In each of the four large joint drives of a prosthetic arm, three steel rollers run between a central shaft of 8.2 mm and the inside of this ring, and carry the motor's torque by friction alone. The rollers are 18.435 mm across and 5 mm wide, need 0.2 mm free on each side, and must be squeezed by 0.035 mm on their diameter. The ring sits in an aluminium housing bored to 50 mm, against a wall; ring and rollers go in from the open side, where 12 mm of depth is free. It takes a reaction of up to 1.5 N m, in grease, indoors. Forty are needed a year.

The squeeze fixes the track. Each roller needs a gap of 18.4 mm, so the bore is 8.2 + 2 × 18.4 = 45 mm. Rolling contact under steady pressure calls for bearing steel, turned, hardened, and then ground inside and outside, since a few hundredths decide the grip.

I bond the ring in rather than press it. A press fit would close the track and add to the squeeze by an unknown amount. The outside is 0.04 mm under the seat, which leaves a wall of 2.5 mm. The bond has an easy task: 1.5 N m at a radius of 25 mm is 60 N, on about 850 mm², or 0.07 MPa.

The width is 5.4 mm, the roller with its room on both sides. A 0.3 mm chamfer in the bore faces the open side, where the rollers enter, and another on the outside leads the ring into its seat.

CAD program (CadQuery, mm):

```python
"""Arm friction ring."""

import cadquery as cq

BOND = 0.04  # a shaft under its hole, for retaining compound
LEAD = 0.3  # lead-in chamfers
FLOAT = 0.2  # end float of discs, rollers and links

sun, roller, roller_w, ring_seat = 8.2, 18.4, 5, 50

track, width = sun + 2 * roller, roller_w + 2 * FLOAT

result = (
    cq.Workplane("XY")
    .circle((ring_seat - BOND) / 2)
    .circle(track / 2)
    .extrude(width)
    .faces("<Z").edges(cq.selectors.RadiusNthSelector(0)).chamfer(LEAD)
    .faces(">Z").edges(cq.selectors.RadiusNthSelector(-1)).chamfer(LEAD)
)
```
